A humanoid's thigh has two parallel side plates with 72 mm between them. Only the inner plate reaches the hip. This part joins the plates at the top and supplies the outer half of the hip's fork.

Measure from the hip's pitch axis and the middle plane between the plates.

- Both plates have three 9 mm holes for M8 screws, 110, 125 and 140 mm straight below the axis.
- The hip's knuckle is 40 mm wide, and its middle lies 15 mm inboard. A 15 mm pin passes through it into a bush of 17 mm outside diameter, 9 long, with a 1 mm flange against the knuckle.
- As the leg swings 30° back, the knuckle needs a radius of 101 mm free below the axis.
- A drive's eye, 26 mm in diameter, sits 30 mm behind the axis and 131 below it.
- The outer end of the pin loads the part with up to 7 kN along the thigh.

Yearly need: 40.

The load comes in at the pin, beside the knuckle, and must reach both plates more than 100 mm lower. That gives a cross-block with one arm, milled from a single block of 7075 so that no joint lies in the load path.

The block fills the 72 mm between the plates. Its top stays 103.5 mm below the axis, clear of the swinging knuckle. Three M8 threads a side, 17 deep, take the plates' screws.

The fillet between the block's top and the arm is 5 mm, and stays 101.9 mm below the axis beside the knuckle. A 7 mm fillet would rise to 100.6, 0.4 inside the radius that must stay free. The block's outer face goes up to 103.5 mm below the axis, as it does on the inner side. The top screw's middle lies at 110, so a face that ended at 109.5 would lack the upper half of that screw's seat.

The arm is 10 thick and 28 wide. Its inner face stands 1.3 mm from the knuckle, which leaves room for the bush's flange. The weakest section is across the 17 mm bore: 7,000 / ((28 - 17) × 10) = 64 MPa, low for 7075. Below, the arm's outer face slopes out into the block, so it thickens toward its root.

The 28 mm width also leaves 3 mm to the drive's eye behind. The arm's end is rounded about the pin.

The part in CadQuery (millimetres):

```python
"""Thigh head. It ties the thigh plates together, and its arm is the outer half of the hip's fork. x runs from front to rear, y inward, and z = 0 is the pitch axis."""

import cadquery as cq

LEAD = 0.5
PITCH = {2: 0.4, 2.5: 0.45, 3: 0.5, 4: 0.7, 5: 0.8, 6: 1, 8: 1.25}
ROLL_X, ROLL_Z, HIP_PITCH = 144, 793, (-60, 63)  # the pitch axis lies ahead of the hip's roll bearing and above it
KNEE_X = 159
KNEE_Y = 3
KNEE_Z = 474
KNUCKLE_HALF = 20
PLATE_IN, PLATE = 36, 10
PITCH_ON_THIGH = (HIP_PITCH[0] - KNEE_Y, ROLL_Z + HIP_PITCH[1] - KNEE_Z)
ANKLE_PIN = 15
HEAD_ARM, HEAD_HALF, HEAD_SCREWS = ROLL_X - KNEE_X + KNUCKLE_HALF + 1.3, 14, (242, 257, 272)


def tapped(plane, places, d, depth):
    """Blind threads, each with the deeper hole that is drilled for it."""
    threads = plane.pushPoints(places).circle(d / 2).extrude(depth)
    cores = plane.pushPoints(places).circle((d - PITCH[d]) / 2).extrude(depth + 2 * PITCH[d])
    return threads.union(cores)


low, top = (z - PITCH_ON_THIGH[1] for z in (HEAD_SCREWS[0] - 7, HEAD_SCREWS[-1] + 6.5))
inner, outer = -HEAD_ARM, -HEAD_ARM - PLATE

head = (
    cq.Workplane("YZ")
    .polyline([
        (PLATE_IN, low), (PLATE_IN, top), (inner, top), (inner, HEAD_HALF),
        (outer, HEAD_HALF), (outer, -20), (-PLATE_IN, top), (-PLATE_IN, low),
    ])
    .close()
    .extrude(HEAD_HALF, both=True)
)
head = head.edges(cq.selectors.NearestToPointSelector((0, inner, top))).fillet(5)
head = head.edges(cq.selectors.NearestToPointSelector((0, outer, -20))).fillet(40)

# A disc at the origin with a stem down to the foot of the head.
keyhole = (
    cq.Workplane("XZ")
    .moveTo(-HEAD_HALF, low)
    .lineTo(-HEAD_HALF, 0)
    .threePointArc((0, HEAD_HALF), (HEAD_HALF, 0))
    .lineTo(HEAD_HALF, low)
    .close()
    .extrude(2 * PLATE_IN, both=True)
)
head = head.intersect(keyhole)

# A bore with a lead-in at its mouth.
head = head.cut(cq.Workplane("XZ", origin=(0, inner, 0)).circle((ANKLE_PIN + 2) / 2).extrude(PLATE))
head = head.edges("%CIRCLE").edges(cq.selectors.NearestToPointSelector((0, inner, 0))).chamfer(LEAD)

screws = tapped(
    cq.Workplane("XZ", origin=(0, PLATE_IN, 0)),
    [(0, z - PITCH_ON_THIGH[1]) for z in HEAD_SCREWS],
    8,
    17,
)
head = head.cut(screws).cut(screws.mirror("XZ"))

result = head
```
